Design the table that joins a wall robot's first reducer to its turret. Datum: the axis and the front face; depths run toward the wall, angles from straight down, anticlockwise seen from the front.

- Turret, on the front: ten M8 on 384 mm from 18°, those at ±18° reachable only from behind; 8 mm pins at 36° and 216°.
- Reducer, at depth 62: 182 pilot, eight M8 on 204 from 22.5°.
- Gear, 150 across, depth 26–42, located by the reducer; its 78 × 10 bearing lies at depth 12–22.
- Motor, on the front, 88.5 below the axis: 95 pilot, four M6 on 115, pinion 33 across.
- Axis: 48 tube with a 62 × 8 seal.
- Seal sleeve: 230 bore, 28 long, from depth 20.
- Stop blocks: depth 19, radius 186, ±101.7°, two M10 each.
- Fixed drum: 322 across, up to depth 22.
- Grease outlet: M10 × 1 in the rim at 0°, depth 9, from the pinion's room.
- Zero gauge: 6 mm hole at 180°, radius 214.
- Harness mast, on the front: two M5, 51 above the axis, 14 to each side. Earth screw: M4, 10 above the axis, 50 to the right.

Torque 1,220 N m, tilting 1,550 N m. Paint mist. 300 yearly. Radius limit 230.

One piece must hold the reducer, gear room, motor and turret in line, so I cast it in A356 in sand and mill it from both sides, with 3 mm of stock on the main faces.

A flange 420 mm across takes the turret's screws. It is 18 mm thick at the rim and 11 mm over the drum, which leaves 11 mm of air there. The rib round the grease way and the bosses of the motor's two outer screws are 18 mm thick as well, and clear the drum by 4 mm. Eight turret screws thread into it; the two at ±18 degrees pass through from behind.

A skirt reaches back to the reducer. Between its 182 bore and 230.08 outside it is 24 mm thick, enough for M8 threads. Eight screws at 24 kN hold 8 × 24 × 0.15 × 0.102 = 2.9 kN m, over twice the torque.

The gear room is 154 mm across. The bearing's seat is 10.6 mm deep, so the outer ring floats and does not fight the reducer over the gear's position.

Thirteen pockets, 28 mm across and 34 deep, take 0.73 kg out of the thick ring away from the motor.

CAD program (CadQuery, mm):

```python
"""Turntable. z runs out from the wall and x straight down; the front face lies at z = 230, and depths count back from there."""

import math
import cadquery as cq


class Screws:
    """A set of screws: thread, length, what they clamp, and where they stand on their face."""

    def __init__(self, m, length, grip, spots):
        self.m = m
        self.length = length
        self.grip = grip
        self.spots = spots

    @property
    def thread(self):  # depth of the tapped thread
        return math.ceil(self.length - self.grip + 2 * PITCH[self.m])

    @property
    def drill(self):  # depth of the tap drill
        return math.ceil(self.thread + 2 * PITCH[self.m])


class Stop:
    """A hard stop: an unhardened pin, which bends in a crash before its socket yields, in a polyurethane buffer"""

    def __init__(self, d):
        self.d = d

    def reach(self, r, half):
        """Degrees from the buffer, at the end of the range, to the middle of a lug that is twice half wide."""
        return OVERRUN + math.degrees(math.asin((self.d / 2 + half) / r))


def polar(r, angle):
    return r * math.cos(math.radians(angle)), r * math.sin(math.radians(angle))


def ring(d, count, start=0):
    return [polar(d / 2, start + 360 * k / count) for k in range(count)]


def at_z(z, way=1, x=0):
    return cq.Plane(origin=(x, 0, z), xDir=(1, 0, 0), normal=(0, 0, way))


PITCH = {3: 0.5, 4: 0.7, 5: 0.8, 6: 1, 8: 1.25, 10: 1.5, 12: 1.75, 16: 2}
TAP_DRILL = {3: 2.5, 4: 3.3, 5: 4.2, 6: 5, 8: 6.8, 10: 8.5, 12: 10.2, 16: 14}
CLEAR = {3: 3.4, 4: 4.5, 5: 5.5, 6: 6.6, 8: 9, 10: 11, 16: 18}
SINK = {3: 6.5, 4: 8, 5: 10, 6: 11, 8: 15, 10: 18, 16: 32}
DRAFT = 1.2
STOCK = 3
LEAD = 0.4
SLIP = 0.06  # a pilot's clearance
TIGHT = 0.08
SLIDE = 0.02  # each ball bearing has one ring pressed, and the other slides with this play
SERRATED_M4 = (8, 0.5, 4.3)
GAUGE = 6
SWIVEL_RANGE = (-60, 60)
OVERRUN = 4
BIG_STOP = Stop(40)
DRUM_R = 166
BRACKET_T = 3
FOOT_HOLE = 15
MAST_X = -36
EARTH_WASHER = SERRATED_M4[1]
EARTH_SCREW = Screws(4, 8, EARTH_WASHER + 1, [(0, 0)])
SWIVEL_SEAL = (240, 270, 15)
SLEEVE_BORE = 230
FLANGE_R = 210
TABLE_LOW = 212
TABLE_TOP = 230
ZERO_LUG, ZERO_AT = (24, 26), [(-FLANGE_R - 4, 0)]  # on the rims of turntable and turret, with the hole for the swivel's gauge
SKIRT_LOW, SKIRT_TOP, GEAR_ROOF, GEAR_ROOM = 168, 210, 208, 154
TURRET_RING = ring(384, 10, 18)
TURRET_SCREWS, REAR_SCREWS = Screws(8, 25, 9, TURRET_RING[1:-1]), Screws(8, 20, 8, TURRET_RING[::9])  # the two at 18 degrees to either side of straight down go in from behind
TURRET_PINS = ring(384, 2, 36)
DOWEL_D = 8
PORT, PORT_SPOT, LONG_WAY = Screws(10, 8, 0, [(0, 0)]), 14, 9  # grease ports M10 x 1
SWIVEL_OUTLET = cq.Plane(origin=(FLANGE_R - 2, 0, (TABLE_LOW + TABLE_TOP) / 2), xDir=(0, 1, 0), normal=(1, 0, 0))
TABLE_POCKETS = (28, 34, [polar(98, angle) for angle in range(60, 301, 20)])
MODULE = 1.5
PINION_TEETH = 20
WHEEL_TEETH = 98
GEAR_LOW = 188
SWIVEL_MOTOR_X = MODULE * (PINION_TEETH + WHEEL_TEETH) / 2
TUBE_D = 48
WHEEL_BEARING = (60, 78, 10)
TUBE_SEAL = (48, 62, 8)
WHEEL_SEAT = WHEEL_BEARING[2] + 0.6  # the reducer locates the gear, so this bearing's outer ring floats clear of its seat's floor
STOP_R = 186
DOG = (30, 52, 4)
DOG_SCREWS = Screws(10, 40, 23, [(0, -14), (0, 14)])


def dog_seat(side):
    angle = side * (180 - SWIVEL_RANGE[1] - BIG_STOP.reach(STOP_R, DOG[1] / 2))
    return cq.Plane(origin=(*polar(STOP_R, angle), TABLE_LOW - 1), xDir=(*polar(1, angle), 0), normal=(0, 0, -1))


DOG_SEATS = [dog_seat(side) for side in (1, -1)]


class Motor:
    """AC servomotor with a spring-applied 24 V brake and a serial absolute encoder"""

    def __init__(self, pilot, screws):
        self.pilot = pilot
        self.screws = screws


BIG_MOTOR = Motor(95, Screws(6, 20, 10, ring(115, 4, 45)))
MOTOR_SPIGOT = 2.5
CASE_FLANGE = 20
SWIVEL_PILOT = 182
SWIVEL_CASE_SCREWS = Screws(8, 35, CASE_FLANGE, ring(204, 8, 22.5))


def oblong(w, h, r):
    return cq.Sketch().rect(w, h).vertices().fillet(r)


def turned(points):
    """A body of revolution about z, from its half section (diameter, level)."""
    return cq.Workplane("XZ").polyline([(d / 2, z) for d, z in points]).close().revolve(360, (0, 0, 0), (0, 1, 0))


def bore(plane, d, depth, spots=((0, 0),)):
    """Round holes down from a face."""
    return cq.Workplane(plane).pushPoints(list(spots)).circle(d / 2).extrude(-depth)


def seat(plane, d, depth):
    """A bore that takes a pilot, a bearing or a seal: it has a lead-in."""
    lead = cq.Solid.makeCone(d / 2 + LEAD, d / 2, LEAD, plane.origin, plane.zDir * -1)
    return bore(plane, d, depth).union(cq.Workplane(obj=lead))


def faced(plane, d, height=STOCK + 5):
    """The stock above a round face."""
    return cq.Workplane(plane).circle(d / 2).extrude(height)


def tapped(plane, screws):
    thread = bore(plane, screws.m, screws.thread, screws.spots)
    return thread.union(bore(plane, TAP_DRILL[screws.m], screws.drill, screws.spots))


def turntable_blank():
    skirt, top = SLEEVE_BORE + 5, TABLE_TOP + STOCK
    blank = turned([
        (44, top), (2 * FLANGE_R, top), (2 * FLANGE_R - 1, TABLE_LOW + 2), (2 * FLANGE_R - 5, TABLE_LOW), (2 * DRUM_R + 30, TABLE_LOW), (2 * DRUM_R + 18, TABLE_LOW + 7),
        (skirt + 14, TABLE_LOW + 7), (skirt + 3, TABLE_LOW + 1), (skirt, SKIRT_LOW - STOCK), (SWIVEL_PILOT - 5, SKIRT_LOW - STOCK), (SWIVEL_PILOT - 7, GEAR_LOW - 5),
        (GEAR_ROOM - 3, GEAR_LOW - 5), (GEAR_ROOM - 5, GEAR_ROOF - STOCK), (46, GEAR_ROOF - STOCK),
    ])
    for x, y in BIG_MOTOR.screws.spots[::3]:  # keep the motor's outer threads blind
        boss = cq.Workplane(at_z(TABLE_TOP, -1)).center(SWIVEL_MOTOR_X + x - 8, 0.94 * y).circle(18)
        blank = blank.union(boss.extrude(TABLE_TOP - TABLE_LOW, taper=3))
    for face in DOG_SEATS:
        boss = cq.Workplane(face).workplane(offset=-12).placeSketch(oblong(DOG[0] + 4, DOG[1] + 4, 6))
        blank = blank.union(boss.extrude(12 + STOCK, taper=3))
    rib_start, rib_end = SLEEVE_BORE / 2 - 4, FLANGE_R - 4
    rib = (  # rib for the grease's way
        cq.Workplane(at_z(top, -1, (rib_start + rib_end) / 2))
        .placeSketch(oblong(rib_end - rib_start, 24, 3))
        .extrude(top - TABLE_LOW, taper=3)
    )
    lug = cq.Workplane(at_z(top, -1, -FLANGE_R)).placeSketch(oblong(*ZERO_LUG, 3)).extrude(top - TABLE_LOW, taper=DRAFT)
    return blank.union(rib).union(lug)


SWIVEL_MOTOR_FACE, PINION_ROOM = at_z(TABLE_TOP, 1, SWIVEL_MOTOR_X), 40
OUTLET_WAY, DOG_SPOT = SWIVEL_OUTLET.origin.x - SWIVEL_MOTOR_X - PINION_ROOM / 2 + 1, 68
MAST_TAPS = Screws(5, 12, BRACKET_T, [(MAST_X - FOOT_HOLE, y) for y in (-14, 14)])
TABLE_EARTH = cq.Plane(origin=(-10, 50, TABLE_TOP))

top, skirt, roof = at_z(TABLE_TOP), at_z(SKIRT_LOW, -1), at_z(GEAR_ROOF, -1)
table = (
    turntable_blank()
    .intersect(cq.Workplane(at_z(SKIRT_LOW)).circle(FLANGE_R + 20).extrude(TABLE_TOP - SKIRT_LOW))
    .cut(turned([(SLEEVE_BORE + TIGHT - 2, SKIRT_LOW), (SWIVEL_SEAL[1], SKIRT_LOW), (SWIVEL_SEAL[1], SKIRT_TOP), (SLEEVE_BORE + TIGHT, SKIRT_TOP), (SLEEVE_BORE + TIGHT, SKIRT_LOW + 1)]))  # seat of the sleeve
    .cut(seat(skirt, SWIVEL_PILOT + SLIP, GEAR_LOW - 2 - SKIRT_LOW))
    .cut(bore(skirt, GEAR_ROOM, GEAR_ROOF - SKIRT_LOW))
    .cut(seat(roof, WHEEL_BEARING[1] + SLIDE, WHEEL_SEAT))
    .cut(bore(roof, 70, WHEEL_SEAT + 1))
    .cut(bore(top, TUBE_D + 6, 30))
    .cut(seat(top, *TUBE_SEAL[1:]))
    .cut(seat(SWIVEL_MOTOR_FACE, BIG_MOTOR.pilot, MOTOR_SPIGOT + 0.5))
    .cut(bore(SWIVEL_MOTOR_FACE, PINION_ROOM, TABLE_TOP - GEAR_LOW + 3))
    .cut(tapped(SWIVEL_MOTOR_FACE, BIG_MOTOR.screws))
    .cut(tapped(top, MAST_TAPS))
    .cut(tapped(TABLE_EARTH, EARTH_SCREW))
    .cut(bore(top, TURRET_SCREWS.m, 20, TURRET_SCREWS.spots))
    .cut(bore(top, CLEAR[REAR_SCREWS.m], 20, REAR_SCREWS.spots))
    .cut(bore(at_z(TABLE_TOP - REAR_SCREWS.grip), SINK[REAR_SCREWS.m], 12, REAR_SCREWS.spots))
    .cut(bore(top, DOWEL_D, 20, TURRET_PINS))
    .cut(tapped(skirt, SWIVEL_CASE_SCREWS))
    .cut(bore(top, GAUGE, 20, ZERO_AT))
)
for face in DOG_SEATS:
    table = table.cut(faced(face, DOG_SPOT)).cut(bore(face, DOG_SCREWS.m, 20, DOG_SCREWS.spots))
table = (
    table.cut(bore(top, *TABLE_POCKETS))
    .cut(faced(SWIVEL_OUTLET, PORT_SPOT, STOCK))
    .cut(bore(SWIVEL_OUTLET, PORT.m, PORT.thread))
    .cut(bore(SWIVEL_OUTLET, LONG_WAY, OUTLET_WAY))
)

result = table
```
